At each end of a stack of three LR44 cells in a toy remote, one of these carries about 50 mA from the cells to a soldered lead; with two in each remote, 400,000 are needed a year. It stands in a groove 13.6 mm wide and 0.5 mm thick at the end of a plastic battery well, whose floor is 1.2 mm thick and has a slit 2.2 mm wide, centred 4.6 mm to one side; the cells are 11.6 mm across and their axis lies 5.8 mm above the floor. At one end the cell presses directly on it, at the other a coil spring of 5.5 mm outside and 4.7 mm inside diameter, soldered to the contact, stands between, and the slit is on opposite sides at the two ends.

Both ends can share one part if it works turned round, and the slits on opposite sides allow that. It is stamped from 0.3 mm brass, which conducts and solders well, and is nickel plated against tarnish.

The plate is 13.4 x 9 mm, so it drops into its groove with 0.2 mm to spare in width and covers the cell's centre. A dimple 0.5 mm high with a flat top of 2.4 mm lies on the cells' axis. At one end it makes a definite point of contact with the cell. At the other its 3.4 mm base stands inside the spring and keeps it near the middle as it is soldered on.

A tab 1.6 mm wide and 3.6 mm long passes through the slit and is turned over behind the floor, with a 0.3 mm inner radius. That holds the contact without a further piece, and the end of the tab takes the lead. The blank's corners are rounded to 0.3 mm; the model shows the two at the tab's end square, and they are to be rounded too.

The model, in OpenSCAD:

```openscad
// Contact. Its tab goes through the well's floor, and is turned over behind it.
//
// Drawn lying on its back, at z = 0, with the dimple up: y is the height above the well's floor, and +z points to the cells.

$fn = 96;

WALL = 1.2;  // the well's floor
LR44_D = 11.6;
CONTACT = [13.4, 9, 0.3];
CONTACT_TAB = [1.6, 3.6];
CONTACT_TAB_X = 4.6;
CONTACT_R = 0.3;
TAB_BEND_R = 0.3;
DIMPLE_D = 2.4;
DIMPLE_H = 0.5;

turned = true;

t = CONTACT[2];
r = DIMPLE_D / 2;
neck = WALL - TAB_BEND_R / 2;
tab = CONTACT_TAB_X + CONTACT_TAB[0] / 2;
eps = 0.01;

module contact_outline() {
    w = CONTACT[0] / 2;
    h = CONTACT[1];
    polygon([
        [-w, 0], [tab - CONTACT_TAB[0], 0],
        [tab - CONTACT_TAB[0], -CONTACT_TAB[1]], [tab, -CONTACT_TAB[1]],
        [tab, 0], [w, 0], [w, h], [-w, h]
    ]);
}

module blank() {
    difference() {
        offset(r = -CONTACT_R) offset(delta = CONTACT_R)
            offset(r = CONTACT_R) offset(delta = -CONTACT_R)
                contact_outline();
        if (turned)
            translate([0, -neck - CONTACT_TAB[1]])
                square([CONTACT[0], CONTACT_TAB[1]]);
    }
}

// The bend and the end of the tab, drawn from the side and extruded along x
module turned_tab() {
    end = CONTACT_TAB[1] - neck - PI / 2 * (TAB_BEND_R + t / 2);
    centre = [-neck, -TAB_BEND_R];
    steps = $fn / 4;

    translate([tab - CONTACT_TAB[0], 0, 0])
        rotate([90, 0, 90])
            linear_extrude(CONTACT_TAB[0])
                polygon(concat(
                    [[-neck + eps, t]],
                    [for (i = [0:steps]) let (a = 90 + 90 * i / steps)
                        centre + (TAB_BEND_R + t) * [cos(a), sin(a)]],
                    [centre + [-TAB_BEND_R - t, -end], centre + [-TAB_BEND_R, -end]],
                    [for (i = [0:steps]) let (a = 180 - 90 * i / steps)
                        centre + TAB_BEND_R * [cos(a), sin(a)]],
                    [[-neck + eps, 0]]
                ));
}

module contact() {
    difference() {
        union() {
            linear_extrude(t) blank();
            // the dimple, with its foot sunk into the sheet
            translate([0, LR44_D / 2, t]) {
                cylinder(r1 = r + DIMPLE_H, r2 = r, h = DIMPLE_H);
                translate([0, 0, -t / 2]) cylinder(r = r + DIMPLE_H, h = t / 2 + eps / 10000);
            }
        }
        translate([0, LR44_D / 2, -eps])
            cylinder(r1 = r + DIMPLE_H + eps, r2 = r, h = DIMPLE_H + eps);
    }
    if (turned) turned_tab();
}

contact();
```
